This bar closes the rear of a buffer tray and carries the negative plug of a blotting unit. Take the middle of its underside as datum, x along the bar and y to the rear.

It stands on the tray's floor between two side walls, 219 mm apart and 12 mm high. The floor ends at y = 8.75. The electrode plate's edge is at y = −13.25, and at least 4 mm beside it stays open for buffer.

A 4 mm plug with an M3 shank stands at (73, 0), screwed into a metal bush 7.9 mm across and 8 mm long that the bar must hold. Leads pull on it with 15 N. A steel strip, 7 × 0.5 mm, comes along the floor from the plate, rises at (71.7, −7.3) and ends under the plug. It has to be sealed from the buffer. A lid can land on the walls, so only the plug and its washer may stand above them. We build 300 a year.

The bar is routed from the 12 mm acrylic sheet that suits the side walls, 219 × 17.5 mm, which leaves 4.5 mm open beside the plate.

The strip needs a way up that can be sealed. A round notch of 8 mm radius cuts 3.5 mm into the inner face over the full height. The strip stands inside it with room for silicone all round. From there a channel 10 mm wide and 0.5 mm deep leads to the plug, so the strip lies flush and the lid cannot land on it.

The bush sits in a blind hole, 8.3 mm across and 8.5 mm deep, with 0.2 mm a side for epoxy. That leaves 3.5 mm of acrylic beneath, 4.6 mm to the rear face and, at the thinnest, only 1.3 mm to the notch. A 15 N pull loads the glue with 15 / (π × 7.9 × 8) = 0.08 MPa.

CAD program (CadQuery, mm):

```python
"""Back rail. The cathode link rises in a notch of the inner wall and lies flush in the top."""

from math import atan2, degrees, hypot, radians, tan
import cadquery as cq

THICK = 12
BASE, RAIL_W = 254, 17.5
WELL = BASE - 2 * RAIL_W
RAIL_AT = (BASE - RAIL_W) / 2
PLATE = 210
SCREW_AT = 92.5
TERMINAL_X = 68.5
CATHODE_PLUG_X = 73
CATHODE_POST_L = 8
POST_HOLE = 8.3
STRAP_T = 0.5
CHANNEL_W = 10
SEAL_D = 16
CATHODE_PLUG = (CATHODE_PLUG_X, RAIL_AT)
LINK_ANGLE = degrees(atan2(RAIL_AT - SCREW_AT, CATHODE_PLUG_X - TERMINAL_X))
SEAL = (TERMINAL_X + (PLATE / 2 - SCREW_AT) / tan(radians(LINK_ANGLE)), PLATE / 2)  # where the link leaves the plate
RAIL_SEAL, RAIL_PLUG = [(x, y - RAIL_AT) for x, y in (SEAL, CATHODE_PLUG)]  # the same, on the back rail

channel_mid = ((RAIL_SEAL[0] + RAIL_PLUG[0]) / 2, (RAIL_SEAL[1] + RAIL_PLUG[1]) / 2)
channel_l = hypot(RAIL_PLUG[0] - RAIL_SEAL[0], RAIL_PLUG[1] - RAIL_SEAL[1]) + CHANNEL_W

bar = (
    cq.Workplane("XY")
    .box(WELL, RAIL_W, THICK, centered=(True, True, False))
    .copyWorkplane(cq.Workplane("XY", origin=(0, 0, THICK)))
    .pushPoints([RAIL_SEAL])
    .hole(SEAL_D)
    .pushPoints([channel_mid])
    .slot2D(channel_l, CHANNEL_W, LINK_ANGLE)
    .cutBlind(-STRAP_T)
    .pushPoints([RAIL_PLUG])
    .hole(POST_HOLE, STRAP_T + CATHODE_POST_L)
)

result = bar
```
